An inspection door sits on the conical hood of a grain distributor. A frame of four strips stands round the opening, and the door's sponge closes on its edge. Design the strip for the left and right sides.

Datum: the plane that touches the cone along its front line, at the middle of the door. There the cone's radius is 344.7 mm; it leans 36° from the vertical.
- The strip stands square to this plane, its inner face 141 mm from the middle.
- Opening in the cone: 268 mm wide, 258 mm up the slope.
- Sponge: 12 mm wide, its centre line 137.5 mm above and below the middle. It is squeezed properly when the frame's edge is 68.5 mm out from the datum.
- Head and sill fit between the sides.
- Left, two hinge brackets are welded on, 95 mm above and below the middle; right, one latch bracket at the middle.
- A pull of 100 N on the open door.
- 240 a year, dust-tight.

The strip's outer edge must be straight and its foot must follow a cone, so the laser does both in one cut from 3 mm S235. No bending is needed.

It is 278 mm long, which puts its ends under the sponge. The cone falls away faster toward the top, where its radius is smaller. The strip is therefore about 87 mm high at its lower end and 100 mm at the upper.

The foot is cut to the cone at the strip's inner face, with a 0.15 mm gap. At the outer face the cone lies about 0.8 to 1.4 mm lower, which opens a small groove for the outside weld.

The cone is the same left and right, so one blank serves both sides. The brackets are welded to its flat outer face, and it needs no holes. The 3 mm edge is narrow enough to sink into soft sponge.

The part in FreeCAD (millimetres):

```python
"""Frame side."""

from math import cos, radians, sin, sqrt, tan
import FreeCAD as App
import Part
from FreeCAD import Vector

WALL = 3
GAP = 0.15  # root gap of welds
TOP_Z = 1592
TOP_R = 195
HOOD_LEAN = 36
DOOR_Z = 1386
DOOR_W = 310
DOOR_H = 300
DOOR_OUT = 78
FRAME_W = DOOR_W - 22
FRAME_H = DOOR_H - 22
SPONGE_SET = 6.5
FRAME_OUT = DOOR_OUT - WALL - SPONGE_SET


def hood_r(z):
    return TOP_R + (TOP_Z - z) * tan(radians(HOOD_LEAN))


def hood_drop(x, y):
    """Height of the cone's skin under the door, with the root gap."""
    a = radians(HOOD_LEAN)
    r = hood_r(DOOR_Z) - y * sin(a)
    return cos(a) * (sqrt(r * r - x * x * cos(2 * a)) - r) / cos(2 * a) + GAP


half = FRAME_H / 2
drop = lambda y: hood_drop(FRAME_W / 2 - WALL, y)

foot = [Vector(half * k / 4, drop(half * k / 4), 0) for k in range(-4, 5)]

curve = Part.BSplineCurve()
curve.interpolate(foot)
sides = Part.makePolygon(
    [foot[-1], Vector(half, FRAME_OUT, 0), Vector(-half, FRAME_OUT, 0), foot[0]]
)

outline = Part.Wire([curve.toShape()] + sides.Edges)
result = Part.Face(outline).extrude(Vector(0, 0, WALL))
Part.show(result)
```
